This piece closes the lower end of a cart's column and joins it to the base. The datum is the base's top face on the column's axis. The column is a stainless 304 tube, 100 outside with a 4 wall, and its bore varies a little from stock to stock. The base is 15 thick, with a 50.6 hole on the axis. Six M8 screws on a 70 circle come through it from below and reach 10 above the datum. The worst load is a 250 N push, 854 above the datum. Samples spilled at the top run down inside the tube and must get out. Ten a year, in a wet-wiped laboratory.

The tube decides the material: 304 welds to it without a mixed joint. The foot is turned from bar and TIG-welded all round.

A 10 mm flange of the tube's own 100 diameter rests on the base. Above it a 90 spigot, 15 high, enters the 92 bore and backs the weld; the 1 mm gap accepts the tube's scatter. Flange and spigot together give 24 of metal at the screws' circle, enough for blind M8 threads 16 deep.

The push makes 250 x 0.854 = 214 N m. Even if the joint turned about its centre line, the worst screw would see 4 x 214 / (6 x 0.07) = 2.0 kN. A 50 pilot, 5 long, centres the foot in the base, and a 20 bore is the liquid's way out.

A flat top would hold a puddle, so the top face falls 3 from its rim to the bore. That still leaves over 3 of metal above the drill points of the blind holes. What runs down the tube's wall would end in the 1 mm gap round the spigot, 15 deep and welded shut below, which would keep 4.3 ml. So after welding and painting the column is stood upright, and the gap is filled to the rim with thin epoxy, through a hose let down from the top.

The model, in build123d:

```python
"""Column foot."""

import math
from build123d import *

LEAD_IN = 0.5
COLUMN_D = 100
SPIGOT_D = 90  # backs the weld and enters the narrowest stock tube; the welding fixture centres the foot by its outside
FOOT_T, FOOT_SPIGOT_L, FOOT_PILOT_D, FOOT_PILOT_L, FOOT_BORE = 10, 15, 50, 5, 20
FOOT_FALL = 3  # of the top face, from its rim to the bore, so that spills drain; the gap round the spigot is filled with epoxy after painting
FOOT_SCREWS, FOOT_PCD, FOOT_TAP_DEPTH = 6, 70, 16
PITCH = {3: 0.5, 4: 0.7, 5: 0.8, 6: 1, 8: 1.25, 10: 1.5}
TAP_DRILL = {3: 2.5, 4: 3.3, 5: 4.2, 6: 5, 8: 6.8, 10: 8.5}
SINK = (Align.CENTER, Align.CENTER, Align.MAX)


def facing(at, normal, across=None):
    """A place whose z points along normal."""
    return Location(Plane(at, x_dir=across, z_dir=normal))


def ring(diameter, count, first=0):
    """Points evenly spaced on a pitch circle."""
    turns = [math.radians(first + 360 * k / count) for k in range(count)]
    return [(diameter / 2 * math.cos(t), diameter / 2 * math.sin(t)) for t in turns]


def hole(diameter, depth):
    """A hole down from each current location."""
    Cylinder(diameter / 2, depth, align=SINK, mode=Mode.SUBTRACT)


def drill_depth(size, depth):
    return depth + 2 * PITCH[size]


def tapped_hole(size, depth):
    """A blind thread, and the tap drill's run beyond it."""
    hole(size, depth)
    hole(TAP_DRILL[size], drill_depth(size, depth))


def turned(*corners, chamfers=(), size=LEAD_IN):
    """The half section through these (radius, z), with the listed corners chamfered."""
    with BuildSketch(Plane.XZ) as section:
        Polygon(*corners, align=None)
        if chamfers:
            chamfer([section.vertices().sort_by_distance((*corners[k], 0))[0] for k in chamfers], size)
    return section.sketch


top = FOOT_T + FOOT_SPIGOT_L
with BuildPart() as foot:
    revolve(turned((FOOT_BORE / 2, -FOOT_PILOT_L), (FOOT_PILOT_D / 2, -FOOT_PILOT_L), (FOOT_PILOT_D / 2, 0), (COLUMN_D / 2, 0), (COLUMN_D / 2, FOOT_T),
                   (SPIGOT_D / 2, FOOT_T), (SPIGOT_D / 2, top), (FOOT_BORE / 2, top - FOOT_FALL), chamfers=(1, 6)))
    with Locations(*[facing((x, y, 0), (0, 0, -1)) for x, y in ring(FOOT_PCD, FOOT_SCREWS)]):
        tapped_hole(8, FOOT_TAP_DEPTH)

result = foot.part
```
